Design the fixed axle inside a driven rover wheel; it holds the gear motor and carries the wheel's bearings. Distances run outward from the face that meets the leg's stub, which has an 84 mm flange, four M5 screws on 72 mm and a 52.96 mm spigot 3 mm long. The motor is 52 mm in diameter and 170 mm long. Its front face lies at 189 mm, with a 26 mm pilot and four M5 threads on 40 mm. A 60 × 78 × 10 bearing starts at 14 mm and must be held both ways; its rotating carrier projects 2 mm beyond it, with a 72 mm bore. A 50 × 65 × 7 bearing lies at 192 to 199 mm, must float, and comes off outward with the hub. The tyre puts 600 N on the axle at 117 mm, plus 120 N sideways at 130 mm radius; the motor reacts 30 N·m. Four a year.

One tube does both jobs: the motor slides in from the leg end and bolts against a 10 mm end wall, while the wheel turns on the outside. I turn it from 6061. A single 53 mm bore clears the motor and centres the tube on the stub's spigot.

The inner bearing sits against a 64 mm shoulder. A circlip holds its other side, but the carrier's lip is in the way, so the groove starts 3 mm beyond the bearing and a spacer ring fills the gap. The outer seat is 49.98 mm, a sliding fit, with its shoulder 0.5 mm short of the bearing.

Between the seats the outside drops to 58 mm, so the inner bearing passes freely. The weakest section is the groove, 57 mm over the 53 mm bore. The radial and side loads together bend it with about 71 N·m, which gives about 15 MPa. The flange is 8 mm thick and tapped M5.

The part in CadQuery (millimetres):

```python
"""Axle tube. Stands still inside the wheel: it holds the gear motor and carries both wheel bearings. The outer one floats, and comes off with the hub."""

import cadquery as cq

CLEAR = {2.5: 2.9, 3: 3.4, 4: 4.5, 5: 5.5, 6: 6.6, 8: 9}
LEAD_IN = 0.4  # chamfer on turned edges
SLIP = 0.02  # taken off a shaft that is bonded into its bearings, or slides in one
FLOAT = 0.5  # end room of a bearing that doesn't locate its shaft
TYRE_FROM = 197
AXLE_FROM, AXLE_NOSE, AXLE_FLANGE_D, AXLE_PCD, AXLE_BORE = 183, 382, 84, 72, 53
INNER_BEARING, OUTER_BEARING = (60, 78, 10), (50, 65, 7)
GEARMOTOR_FACE = 372
GEARMOTOR_PCD = 40
GEARMOTOR_PILOT = 26
CLIP_SPACER = 3


def half_section(points, edge=LEAD_IN):
    """The section of a round piece from (diameter, height) corners, with its outside corners chamfered."""
    pts = [cq.Vector(d / 2, z) for d, z in points]
    turn = sum(a.cross(b).z for a, b in zip(pts, pts[1:] + pts[:1]))
    out = []
    for a, b, c in zip(pts[-1:] + pts, pts, pts[1:] + pts[:1]):
        u, v = (b - a).normalized(), (c - b).normalized()
        sharp = b.x > 0 and u.cross(v).z * turn > 0 and abs(u.dot(v)) < 0.1 and min((b - a).Length, (c - b).Length) > 2.4 * edge
        out += [b - u * edge, b + v * edge] if sharp else [b]
    return cq.Workplane("XZ").polyline([(p.x, p.y) for p in out]).close()


seat, nose, wall = TYRE_FROM - AXLE_FROM, AXLE_NOSE - AXLE_FROM, GEARMOTOR_FACE - AXLE_FROM
(d1, _, w1), (d2, _, w2) = INNER_BEARING, OUTER_BEARING
groove, shoulder = seat + w1 + CLIP_SPACER, nose - w2 - FLOAT

tube = half_section([(AXLE_BORE, 0), (AXLE_FLANGE_D, 0), (AXLE_FLANGE_D, 8), (d1 + 4, 8), (d1 + 4, seat), (d1, seat), (d1, groove + 7), (d1 - 2, groove + 7),
                     (d1 - 2, shoulder - 1), (d2 + 4, shoulder - 1), (d2 + 4, shoulder), (d2 - SLIP, shoulder), (d2 - SLIP, nose),
                     (0, nose), (0, wall), (AXLE_BORE, wall)]).revolve(360, (0, 0, 0), (0, 1, 0))

# DIN 471 groove, beyond the carrier's lip
clip_groove = cq.Workplane("XY", origin=(0, 0, groove)).circle((d1 + 1) / 2).circle((d1 - 3) / 2).extrude(2.15)
flange_holes = cq.Workplane("XY").polarArray(AXLE_PCD / 2, 0, 360, 4).circle(5 / 2).extrude(8)
motor_holes = cq.Workplane("XY", origin=(0, 0, wall)).polarArray(GEARMOTOR_PCD / 2, 0, 360, 4).circle(CLEAR[5] / 2).extrude(nose - wall)

result = (
    tube.copyWorkplane(cq.Workplane("XY", origin=(0, 0, nose)))
    .pushPoints([(0, 0)])
    .cskHole(GEARMOTOR_PILOT, GEARMOTOR_PILOT + 2 * LEAD_IN, 90, nose - wall)
    .cut(clip_groove)
    .cut(flange_holes)
    .cut(motor_holes)
)
```
